Twenty thousand motor brakes a year need the plate that their friction disc is pressed against. Its friction face is the datum. Springs push the disc onto it with 356 N, on a lining from 42 to 53 mm in diameter, and it takes half of the 5.1 Nm holding torque. Three M4 screws on a 61 mm circle, at 30, 150 and 270 degrees from the horizontal, draw it against the ends of three sleeves level with the friction face. A toothed hub, 28 mm across, turns in its middle. At 210 and 330 degrees cable ducts slide past in assembly, reaching in to a radius of 27.4 mm, and a housing bore of radius 39.25 surrounds everything. Ahead of the plate, cast resin begins at 9.5 mm, and the 4 mm high screw heads must fit in between. It runs dry and warm.

This is a flat ring with three ears, so it is stamped from 3 mm strip of mild steel S235. The friction face is then ground, which leaves 2.9 mm and gives lining and sleeves one common plane. Nickel plating keeps the face from rusting onto the lining while the brake stands closed.

The ring is 53 mm outside, like the lining, and so stays 0.9 mm inside the ducts as they slide past. The 32 mm bore clears the hub by 2 mm all round, and the whole lining still lies on steel.

The ears are 11 mm wide and reach a radius of 36 mm, inside the housing bore. Each carries a third of the spring force, 119 N, on a 4 mm lever from the ring's edge to the screw: 475 Nmm on 15.4 mm³, or 31 N/mm². Fillets ease the corner there.

Plate and screw heads together take 6.9 mm of the 9.5 mm ahead of the friction face.

The model, in build123d:

```python
"""Fixed plate. z = 0 is the face under the screw heads; the friction face, the datum, lies at z = 2.9."""

import math
from build123d import *

CLEARANCE = {2: 2.4, 2.5: 2.9, 3: 3.4, 4: 4.5}
BRAKE_CIRCLE = 61
BRAKE_SCREW_ANGLE = 30
DISC_D = 53
PLATE_T, PLATE_BORE, EAR_D = 2.9, 32, 11


def polar(r, angle):
    return r * math.cos(math.radians(angle)), r * math.sin(math.radians(angle))


BRAKE_SCREWS = [polar(BRAKE_CIRCLE / 2, BRAKE_SCREW_ANGLE + 120 * k) for k in range(3)]


def eared_ring(outside, bore, circle, angle, count, ear, hole):
    """A flat ring with an ear for each screw."""
    with BuildSketch() as sketch:
        Circle(outside / 2)
        with PolarLocations(circle / 4, count, angle):
            SlotCenterToCenter(circle / 2, ear)
        fillet([v for v in sketch.vertices() if abs(math.hypot(v.X, v.Y) - outside / 2) < 0.01 and abs(v.Y) > 0.01], ear / 5)
        Circle(bore / 2, mode=Mode.SUBTRACT)
        with PolarLocations(circle / 2, count, angle):
            Circle(hole / 2, mode=Mode.SUBTRACT)
    return sketch.sketch


def plate_outline():
    return eared_ring(DISC_D, PLATE_BORE, BRAKE_CIRCLE, BRAKE_SCREW_ANGLE, len(BRAKE_SCREWS), EAR_D, CLEARANCE[4])


with BuildPart() as part:
    extrude(plate_outline(), amount=PLATE_T)

result = part.part
```
